Two of these hold an electronics shelf inside a steel hull, one on each side wall; I want a single part number. Yearly need: 240.

Datum: the shelf's underside is z = 0, the wall's inner face y = 0 with the hull's middle at negative y, and x = 0 is the shelf's middle. The shelf is 380 mm long and 4 mm thick, and its long edge lies at y -38.

It is held by M5 screws from above at x ±180, y -47, and must lift off without anyone reaching below. Three M5 screws come through the wall at x -135, 0 and 135, z -18. Motor drivers are fastened to the shelf by nuts 8.7 mm wide that hang 2 mm below it, at y -47. On one side they are at x -19 and 159, on the other at 19 and -159.

Motors lie beneath, tops at z -8, from y -24 inward. Shelf and equipment weigh about 4 kg; allow 5 g. The drivers' heat should reach the wall.

Heat and the 8 mm above the motors decide this part. An angle of 3 mm 5052 aluminium conducts well, bends without cracking at a 4 mm inside radius, and needs only laser and press brake.

It runs the shelf's full 380 mm, with a 60 mm flange and a 28 mm back on the wall. The shelf lies on the flange's inner 22 mm only; less the holes, that is about 76 cm2 of contact for heat, and the back has about as much on the wall. Half the load at 5 g is about 100 N, 47 mm from the wall: 4.7 N m, or 8 MPa in the flange.

No one can hold a nut below, so 6.4 mm holes take clinch nuts: two in the flange, three in the back. Under the flange a nut ends at z -5, 3 mm above the motors.

The driver nuts would keep the shelf from lying flat, so 14 mm holes give them room. I cut them at x ±19 and ±159, both sides' patterns at once. The bracket is then alike end for end and fits either wall.

The model, in FreeCAD:

```python
"""Shelf bracket. An angle with its back on y = 0 and its top on z = 0; alike end for end, with room for the drivers' clinch nuts."""

import math

import FreeCAD as App
import Part
from FreeCAD import Vector

SIDES = (-1, 1)
ENDS = (-1, 1)
CLINCH = {5: (6.4, 8.7, 2), 6: (8.7, 11, 4)}  # clinch nuts: shank, body, height
HULL_HALF = 150
WALL = 4
WALL_Y = HULL_HALF - WALL
SHELF, SHELF_X, SHELF_TOP, SHELF_T = (380, 216), -350, 378, 4  # its long edges lie 38 mm from the walls
SHELF_SCREWS = [(SHELF_X + e * 180, s * 99) for s in SIDES for e in ENDS]
BRACKET_T, BRACKET_W, BRACKET_H, BRACKET_TOP, NUT_ROOM_D = 3, 60, 28, SHELF_TOP - SHELF_T, 14
BRACKET_SCREW_XS, BRACKET_SCREW_Z = (-135, 0, 135), 356
DRIVER_X = -280
DRIVER_Y = 56
DRIVER_HOLES = [(e * 89, s * 43) for e in ENDS for s in SIDES]


def across(y, z):
    """A point of the bracket's section, at its low x end."""
    return Vector(-SHELF[0] / 2, y, z)


DRIVER_SCREWS = [(DRIVER_X + x, s * DRIVER_Y + y) for s in SIDES for x, y in DRIVER_HOLES]

# Section of the bent sheet: both faces of the bend share one centre
inner = BRACKET_T + 1
outer = inner + BRACKET_T
outer_mid = -outer + outer * math.sqrt(0.5)
inner_mid = -outer + inner * math.sqrt(0.5)
section = Part.Wire([
    Part.makeLine(across(0, -BRACKET_H), across(0, -outer)),
    Part.Arc(across(0, -outer), across(outer_mid, outer_mid), across(-outer, 0)).toShape(),
    Part.makeLine(across(-outer, 0), across(-BRACKET_W, 0)),
    Part.makeLine(across(-BRACKET_W, 0), across(-BRACKET_W, -BRACKET_T)),
    Part.makeLine(across(-BRACKET_W, -BRACKET_T), across(-outer, -BRACKET_T)),
    Part.Arc(across(-outer, -BRACKET_T), across(inner_mid, inner_mid), across(-BRACKET_T, -outer)).toShape(),
    Part.makeLine(across(-BRACKET_T, -outer), across(-BRACKET_T, -BRACKET_H)),
    Part.makeLine(across(-BRACKET_T, -BRACKET_H), across(0, -BRACKET_H)),
])
bracket = Part.Face(section).extrude(Vector(SHELF[0], 0, 0))

down, forward = Vector(0, 0, -1), Vector(0, -1, 0)
holes = [
    Part.makeCylinder(CLINCH[5][0] / 2, BRACKET_T, Vector(x - SHELF_X, y - WALL_Y, 0), down)
    for x, y in SHELF_SCREWS if y > 0
]
holes += [
    Part.makeCylinder(NUT_ROOM_D / 2, BRACKET_T, Vector(e * (x - SHELF_X), y - WALL_Y, 0), down)
    for x, y in DRIVER_SCREWS if y > WALL_Y - BRACKET_W for e in ENDS
]
holes += [
    Part.makeCylinder(CLINCH[5][0] / 2, BRACKET_T, Vector(x, 0, BRACKET_SCREW_Z - BRACKET_TOP), forward)
    for x in BRACKET_SCREW_XS
]

result = bracket.cut(holes)
Part.show(result)
```
